- This is the threshold under the rear doors of an outdoor kiosk. 60 a year.
- Datum: outer face y = 0, inward positive; top of the base z = 0; x from mid-length.
- Below: a 40 wide base rail, to be bolted with M8 on the line y = 20. The floor plate starts at y = 40.
- Ends: 3 mm faces of the end sills, from x = ±1422 outward.
- Posts stand at z = 85. With their lips they cover x = ±1255 to ±1425 and −415 to −195, and reach inward to y = 100 at the corners and 38 in the middle.
- Door seals press inward on the plane y = 35, between z = 88 and 102.
- Two 10 mm lock rods come down at x = −470 and 455, y = 17. They must hold the seals squeezed.
- Load: a gust pulls up to 0.8 kN outward on a rod.
- Rain, outdoor air.

One folded strip can make the bolting flange, the outer face, the threshold and the seal lip, with no weld for rain to find. I use 3 mm DC01, cut flat and folded to a constant section 2844 mm long. Bare, it would rust in the rain, so it is painted.

The bottom flange is 38 deep, which clears the floor by 2 mm. The lip stands 30 mm above the threshold, so the seal lands well inside its edge. It is notched away where the posts stand.

Each rod gets a 20 × 12 slot. The length allows for door position. Across, the slot is offset so that the rod has only 0.1 mm to its outer edge and the seal stays squeezed. The round rod meets a straight edge, so a gust dents that edge until the pressure falls to about three times the yield of 140 MPa: a flat 800/(3 × 420) = 0.6 mm wide and 0.01 mm deep, which the seal does not notice.

Fourteen 9 mm holes take the M8 bolts.

CAD program (CadQuery, mm):

```python
"""Rear sill. Inward is negative y here; x and z are as in the brief."""

import cadquery as cq

WIDTH = 2850
END_X = WIDTH / 2
FRAME_T = 3
CLEAR = {4: 4.5, 5: 5.5, 6: 6.6, 8: 9, 10: 11, 12: 13.5, 16: 17.5}  # ISO 273 clearance holes
BASE_Z = 115
CHANNEL_H = 75
BASE_TOP = BASE_Z + CHANNEL_H
SILL_BOLT_IN = 20
SILL_BOLT_XS = (-1320, -1250, -1000, -750, -500, -350, -250, 0, 250, 500, 750, 1000, 1250, 1320)
DOOR_Z, REBATE_H, REBATE_DEEP, LIP = 1275, 2000, 35, 30
SILL_TOP = DOOR_Z - REBATE_H / 2
RAIL_FLANGE = 38
POST_W, POST_DEEP = 140, 100
JAMB_X, MID_POST = END_X - POST_W, (-385, -225)
BAY_LOCK_X, LEAF_LOCK_X = 815, 680
ROD_D = 10
ROD_Y = 17
KEEP_SLOT = (20, 12)
KEEP_Y = ROD_Y + (KEEP_SLOT[1] - ROD_D) / 2 - 0.1  # a shot rod bears on the slot's outer edge, and keeps the seal squeezed

POST_SPANS = ((-END_X, LIP - JAMB_X), (MID_POST[0] - LIP, MID_POST[1] + LIP), (JAMB_X - LIP, END_X))
REAR_KEEPS = (BAY_LOCK_X - JAMB_X, MID_POST[1] + LEAF_LOCK_X)
SILL_H = SILL_TOP - BASE_TOP


def folded_strip():
    """The bent strip, full length, with inside radius FRAME_T at each bend."""
    t = FRAME_T
    half = END_X - t
    strip = (
        cq.Workplane("YZ", origin=(-half, 0, 0))
        .polyline([
            (-RAIL_FLANGE, 0),
            (0, 0),
            (0, SILL_H),
            (-REBATE_DEEP, SILL_H),
            (-REBATE_DEEP, SILL_H + LIP),
            (-REBATE_DEEP - t, SILL_H + LIP),
            (-REBATE_DEEP - t, SILL_H - t),
            (-t, SILL_H - t),
            (-t, t),
            (-RAIL_FLANGE, t),
        ])
        .close()
        .extrude(2 * half)
    )
    bends = (
        (0, 0, 2 * t),
        (-t, t, t),
        (0, SILL_H, 2 * t),
        (-t, SILL_H - t, t),
        (-REBATE_DEEP, SILL_H, t),
        (-REBATE_DEEP - t, SILL_H - t, 2 * t),
    )
    for y, z, r in bends:
        strip = strip.edges(cq.selectors.NearestToPointSelector((0, y, z))).fillet(r)
    return strip


def make_rear_sill():
    sill = folded_strip()

    for x0, x1 in POST_SPANS:
        notch = cq.Workplane("XY", origin=(x0, -POST_DEEP, SILL_H / 2)).box(
            x1 - x0, POST_DEEP - (REBATE_DEEP - FRAME_T), SILL_H / 2 + LIP, centered=False
        )
        sill = sill.cut(notch)

    bolts = (
        cq.Workplane("XY")
        .pushPoints([(x, -SILL_BOLT_IN) for x in SILL_BOLT_XS])
        .circle(CLEAR[8] / 2)
        .extrude(FRAME_T)
    )
    keeps = (
        cq.Workplane("XY", origin=(0, 0, SILL_H / 2))
        .pushPoints([(x, -KEEP_Y) for x in REAR_KEEPS])
        .box(*KEEP_SLOT, SILL_H / 2, centered=(True, True, False))
        .edges("|Z")
        .fillet(3)
    )
    return sill.cut(bolts).cut(keeps)


result = make_rear_sill()
```
